On a daffodil candlestick, a small blossom leans out beside the main stem. This part carries it and also stiffens the stem. The datum is the flat top of the collar that the stem rises from.

- It stands on that top, between the 5 mm stem and a radius of 6.8 mm, and is welded to both. It should follow the stem for at least 70 mm.
- The blossom's back is 20 mm out from where the part stands and 108 mm up. It faces 60° from vertical.
- The blossom's petals have 3.2 mm holes. In front of them sits a trumpet whose narrow end, 3.85 mm from the blossom's back, is 6 mm wide inside and opens 13° a side. The part must hold the trumpet back against the petals.
- Load: 3 N anywhere on the blossom, up to 77 mm from the end of the weld to the stem.
- 2,000 a year.

A 3 mm S235 wire passes through the petals and fits on the collar beside the stem. It rises straight for 74 mm, all of which can be stitch-welded to the stem. Then it turns 60° on a 38 mm radius and ends in an 8.5 mm straight that carries the blossom. One bend in one plane is simple work on a jig, and the wide radius doesn't strain the wire much.

The end is upset to a head 7 mm across and 1.2 mm thick. It can't pass the trumpet's 6 mm throat: it stops 2.2 mm inside, where the cone is 7 mm wide, and pulls the trumpet into the petals. The head uses about 6.5 mm of wire, 2.2 diameters, which one blow can upset without buckling.

With 3 N at 77 mm the wire sees 231 N mm / 2.65 mm³ = 87 MPa, well under yield.

CAD program (OpenSCAD, mm):

```openscad
// Blossom stalk.

$fn = 192;

WIRE_D = 3;
HEAD_D = 7;  // the stalk's head draws the trumpet into the petals
HEAD_H = 1.2;

rise = 74;
bend = 38;
angle = 60;
run = 8.5;

eps = 0.01;

module wire() {
    cylinder(d = WIRE_D, h = rise + eps);

    translate([bend, 0, rise])
        rotate([90, 0, 0])
            rotate(180 - angle)
                rotate_extrude(angle = angle)
                    translate([bend, 0])
                        circle(d = WIRE_D);

    // ends just inside the head
    at_bend_end()
        translate([0, 0, -eps])
            cylinder(d = WIRE_D, h = run);
}

module head() {
    at_bend_end()
        translate([0, 0, run - HEAD_H])
            cylinder(d = HEAD_D, h = HEAD_H);
}

// z runs along the stalk's last straight
module at_bend_end() {
    translate([bend * (1 - cos(angle)), 0, rise + bend * sin(angle)])
        rotate([0, angle, 0])
            children();
}

union() {
    wire();
    head();
}
```
